In a telescopic arm that pulls totes off shelves, this is the stage between the fixed plate and the tip. Datum: its own middle, in length, height and thickness of the slides.

- Slides on two acetal T-strips, one on either side, 690 mm long: head 44 × 6 mm, neck 32 mm. The heads' outer faces are 3.3 mm from the middle plane.
- Moves 390 mm each way against both strips; at least 300 mm must stay engaged.
- The plates behind the strips are 32 mm apart.
- Carries a steel rack 9.5 mm thick, with six M4 screws 130 mm apart, 63.5 mm below the middle. The rack's outer face is 9 mm off the middle plane. Force up to 550 N, 73 mm below the middle.
- Carries a belt sheave on top at ±345 mm, and M4 stop screws at ±335 mm, 5.75 mm above and below the middle.
- Carries a magnet 3 × 2 mm for the arm's centre sensor, glued into the face on the side of the rack screws' heads, 21.5 mm above the middle. It sits at +225 mm in one arm and at −225 mm in the other; one piece serves both, so it has both pockets.
- At most 800 mm long. 120 a year.

Both strips run the whole length, so the stage is one constant section: an extrusion in 6063-T6, sawn to 720 mm. The 120 pieces take about 86 m of profile a year. Milling two undercut grooves along each piece would take far longer.

The body is 26 mm thick, 3 mm clear of each plate, and 52 mm high. A 6 mm web separates two T-shaped rooms, 44.5 mm high, which leave the heads about 0.25 mm on each side. Lips of 3.4 mm hold the strips in. A 4 mm fin hangs down on one side and takes the rack with countersunk screws, so no head stands out.

At full travel 345 + 360 − 390 = 315 mm stay engaged. The rack's force acts below the slides: 550 × 73 / 315 = 127 N at the ends of that length, which is light for acetal.

The web also takes the stop screws, and the sheaves' M4 threads run down into it. Hard anodising gives the strips a surface that wears slowly.

The model, in FreeCAD:

```python
"""Middle stage. Its length lies along Z and its height along Y; the fin is on the +X side."""

import FreeCAD as App
import Part
from FreeCAD import Vector

X = Vector(1, 0, 0)
Y = Vector(0, 1, 0)
BOTH = (1, -1)
PL8 = 12.7
EDGE_BREAK = 0.3  # brushed onto the cut edges of pieces that are too long for the tumbler
PITCH = {3: 0.5, 4: 0.7, 5: 0.8, 6: 1, 8: 1.25, 10: 1.5}
CLEAR = {3: 3.4, 4: 4.5, 5: 5.5, 6: 6.6, 8: 9, 10: 11}
SUNK_HEAD = 2.24  # ISO 10642: head over thread
ARM_L = 720
TIP_T = 6
STRIP_H = 208
STRIP_T = PL8
STRIP_HEAD = 44
STRIP_NECK = 32
STRIP_HEAD_T = 6
LUG_Y = 335
LUG_H = 5.75
MID_A, MID_HALF, MID_WEB, MID_H, MID_PLAY, FIN, FIN_FOOT = 22, 13, 3, 26, 0.25, 4, 138
ARM_SENSOR_SPOT = (-225, 229.5)
MAGNET = (3, 2)
RACK_BOLT_H = 144.5
RACK_BOLTS = [-325 + 130 * k for k in range(6)]
SHEAVE_Y = 345


def drill(body, points, way, d, depth):
    """Holes that open toward `way` at the points."""
    return body.cut([Part.makeCylinder(d / 2, depth, Vector(*p) - way * depth, way) for p in points])


def tap(body, points, way, size, depth):
    """Blind threads, with the tap drill's hole three pitches deeper."""
    body = drill(body, points, way, size, depth)
    return drill(body, points, way, round(size - PITCH[size] + 0.01, 1), depth + 3 * PITCH[size])


def countersink(body, points, way, size, depth):
    body = drill(body, points, way, CLEAR[size], depth)
    head = SUNK_HEAD * size / 2 + 0.1
    sink = head - CLEAR[size] / 2
    return body.cut([Part.makeCone(CLEAR[size] / 2, head, sink, Vector(*p) - way * sink, way) for p in points])


def break_ends(bar):
    """Chamfers both sawn ends of a profile along Z."""
    return bar.makeChamfer(EDGE_BREAK, [e for e in bar.Edges if abs(abs(e.CenterOfMass.z) - ARM_L / 2) < 1e-4])


def corners(x, y):
    return [(i * x, j * y) for i in BOTH for j in BOTH]


def box(x0, x1, y0, y1):
    """A bar of the full length between the given sides."""
    return Part.makeBox(abs(x1 - x0), abs(y1 - y0), ARM_L, Vector(min(x0, x1), min(y0, y1), -ARM_L / 2))


def mirrored(points):
    return [(s * y, h) for y, h in points for s in BOTH]


def middle_profile():
    room, lip, mouth = STRIP_HEAD / 2 + MID_PLAY, MID_A - TIP_T - STRIP_T + STRIP_HEAD_T + MID_PLAY, STRIP_NECK / 2 + 1
    points = [(-MID_HALF, -MID_H), (MID_HALF - FIN, -MID_H), (MID_HALF - FIN, FIN_FOOT - STRIP_H), (MID_HALF, FIN_FOOT - STRIP_H), (MID_HALF, MID_H), (-MID_HALF, MID_H)]
    wire = Part.makePolygon([Vector(x, y, -ARM_L / 2) for x, y in points + points[:1]])
    bar = Part.Face(wire).extrude(Vector(0, 0, ARM_L))
    bar = bar.makeFillet(1, [e for e in bar.Edges if abs(e.CenterOfMass.z) < 1e-4])
    for s in BOTH:
        bar = bar.cut(box(s * MID_WEB, s * lip, -room, room))
        bar = bar.cut(box(s * lip, s * MID_HALF, -mouth, mouth))
    return bar.removeSplitter()


def make_middle_stage():
    stage = break_ends(middle_profile())
    stage = drill(stage, [(MID_WEB, v, u) for u, v in corners(LUG_Y, LUG_H)], X, 4, 2 * MID_WEB)
    stage = countersink(stage, [(MID_HALF, RACK_BOLT_H - STRIP_H, z) for z in RACK_BOLTS], X, 4, FIN)
    stage = tap(stage, [(0, MID_H, s * SHEAVE_Y) for s in BOTH], Y, 4, 9)
    stage = drill(stage, [(MID_HALF, h - STRIP_H, y) for y, h in mirrored([ARM_SENSOR_SPOT])], X, MAGNET[0] + 0.1, MAGNET[1] + 0.1)
    return stage.removeSplitter()


result = make_middle_stage()
Part.show(result)
```
